Inside the press screw of a tomato strainer, this piece passes 4.8 N·m from the shaft to the screw and closes the screw's hollow stem against juice. Datum: the stem's rear face, 25 mm across.

The stem is acetal. Its hollow is 20 mm at the rear and narrows by 1 degree a side. It has four grooves 3 mm wide, reaching r = 11 and 25 mm deep from the rear, and a counterbore 22.4 mm wide and 2.3 mm deep.

The shaft has a square of 9.8 mm, with corners turned to 12.8 mm. At rest its end is 20.5 mm inside the datum, and its shoulder stands 5.5 mm behind. The screw must slide back 4 mm on the square and then stop against that shoulder. A spring 9 mm across runs from the square's end to 48.5 mm inside the datum, and pushes forward with 32 to 40 N. We need 20,000 a year, and the joint is never opened.

Since the joint is never opened and has to be tight, I weld it. That asks for the stem's own material, acetal, moulded in a straight-pull tool. A ring 2 mm long is 0.3 mm larger than the counterbore, and ultrasound melts it in as a shear joint all round.

The weld also takes the torque, since it is rigid and the keys have play. That puts 4.8 / 0.0112 = 429 N on pi x 22.4 x 2 = 141 mm², or 3 MPa in shear, which is little for welded acetal. Four keys stand in the stem's grooves with 0.3 mm play, as a reserve. Should the weld give way, they still turn the screw, and each carries 4.8 / (4 x 0.0105) = 114 N, but the stem is then no longer tight.

The square pocket tapers by 0.5 degrees a side for release. Where the shaft's end works it is about 10.0 mm wide, so the square slides with 0.2 to 0.3 mm play. The pocket runs on to 48.5 mm as a housing for the spring, and ends in a 2.5 mm floor. Beyond the weld ring its wall is 2.5 mm at the thinnest, over the corners, and up to 4.6 mm over the flats.

A rim 1.5 mm thick covers the stem's end. It leaves exactly 4 mm to the shaft's shoulder.

CAD program (CadQuery, mm):

```python
"""Drive socket."""

import cadquery as cq
from math import cos, radians, sin, tan

BUSH_SEAT_X = 26
MOULD_DRAFT = 0.5
CORE_DRAFT = 1
BUSH_FLANGE_T = 2
SHOULDER_T = 3
SQUARE = 10
SQUARE_L = 26
CHAMFER = 0.8
SPRING_L = 28
FLOAT = 4
SOCKET_D, SOCKET_FLOOR, SOCKET_RIM_T, SOCKET_PLAY = 20, 2.5, 1.5, 0.3
WELD_D, WELD_L, WELD_SHEAR = 22.4, 2, 0.3  # ultrasonic shear joint that seals the socket into the auger
KEYS, KEY_W, KEY_H, KEY_L = 4, 3, 1, 25
ROOT_R0 = 12.5


def slope(angle):
    return tan(radians(angle))


SHAFT_X = BUSH_SEAT_X - BUSH_FLANGE_T
SPRING_X = SHAFT_X - SHOULDER_T - SQUARE_L
AUGER_X = SHAFT_X - SHOULDER_T - FLOAT - SOCKET_RIM_T
SOCKET_L = AUGER_X - SPRING_X + SPRING_L + SOCKET_FLOOR


def keyed_plug(play, length, lead_in):
    """The drive socket's outside; made longer, it is the auger's hollow."""
    r = (SOCKET_D - play) / 2
    tip_r = r - length * slope(CORE_DRAFT)
    draft = radians(CORE_DRAFT)
    plug = (
        cq.Workplane("XZ")
        .polyline([
            (0, 0),
            (r, 0),
            (tip_r + lead_in * sin(draft), length - lead_in * cos(draft)),
            (tip_r - lead_in, length),
            (0, length),
        ])
        .close()
        .revolve(360, (0, 0, 0), (0, 1, 0))
    )
    keys = (
        cq.Workplane("XY")
        .polarArray(r, 180 / KEYS, 360, KEYS)
        .rect(2 * KEY_H, KEY_W - play)
        .extrude(KEY_L - play, taper=MOULD_DRAFT)
    )
    return plug.union(keys)


mouth = SQUARE + 2 * SQUARE_L * slope(MOULD_DRAFT)
weld = cq.Workplane("XY").circle((WELD_D + WELD_SHEAR) / 2).extrude(WELD_L)
rim = cq.Workplane("XY", origin=(0, 0, -SOCKET_RIM_T)).circle(ROOT_R0).extrude(SOCKET_RIM_T)
pocket = (
    cq.Workplane("XY", origin=(0, 0, -SOCKET_RIM_T))
    .placeSketch(cq.Sketch().rect(mouth, mouth).vertices().fillet(1))
    .extrude(SOCKET_RIM_T + SOCKET_L - SOCKET_FLOOR, taper=MOULD_DRAFT)
)

result = keyed_plug(SOCKET_PLAY, SOCKET_L, CHAMFER).union(weld).union(rim).cut(pocket)
```
